When a technician pulls apart the battery connector of an amphibious drone, the supply lead must not drag on the gland where it enters the electronics hull. This part anchors the lead 70 mm from its plug's mating face, at x 233. A carbon tube, 20 diameter, runs along x at y 18, z 503, and its end is free during assembly. The lead, 10 diameter, runs parallel to it with its centre at y -13, z 522, and must be releasable. Allow for a 50 N pull along x. The bay floods with sea water. One is used in each drone, so 40 a year.

A closed ring on the tube can't spring off, and the tube's free end lets it be threaded on. Its bore is 20.3 mm, which leaves 0.15 mm for adhesive, and its wall is 1.85 mm. At 6 mm wide the bond covers π × 20 × 6 = 377 mm², so a 50 N pull loads it at 0.13 MPa. The lead's 36 mm lever adds up to 50 × 36/(π × 10² × 6) = 0.95 MPa, still little for a structural adhesive.

From the ring an arm rises to a flat face at y -8, exactly the lead's radius from its centre. The face is 12 mm long. A 5 mm hole behind it takes a cable tie, which can be cut and replaced without touching the bond; 3.5 mm of material remains between hole and face.

I print it in PA12 powder. It doesn't corrode, and 40 small pieces can fill gaps in other print batches.

CAD program (build123d, mm):

```python
"""Lead holder. Bonded on the front tube; the supply lead is tied to it behind its plug."""

from build123d import *

FRONT_TUBE_D = 20
FRONT_TUBE = (18, 503)
BATTERY_PLUG, LEAD_HOLDER_X = (163, -13, 522), 233  # x, y, z of the plug's mating face; x of the holder
BATTERY_CABLE_D = 10

(y, z), (_, lead_y, lead_z) = FRONT_TUBE, BATTERY_PLUG
top = lead_y + BATTERY_CABLE_D / 2
with BuildPart() as part:
    with BuildSketch(Plane.YZ.offset(LEAD_HOLDER_X)):
        Polygon((top, lead_z - 6), (y - 9, z), (y, z + 9), (top + 7, lead_z + 6), (top, lead_z + 6), align=None)
        with Locations(FRONT_TUBE):
            Circle(FRONT_TUBE_D / 2 + 2)
            Circle(FRONT_TUBE_D / 2 + 0.15, mode=Mode.SUBTRACT)
        with Locations((top + 6, lead_z - 1)):
            Circle(2.5, mode=Mode.SUBTRACT)
    extrude(amount=3, both=True)

result = part.part
```
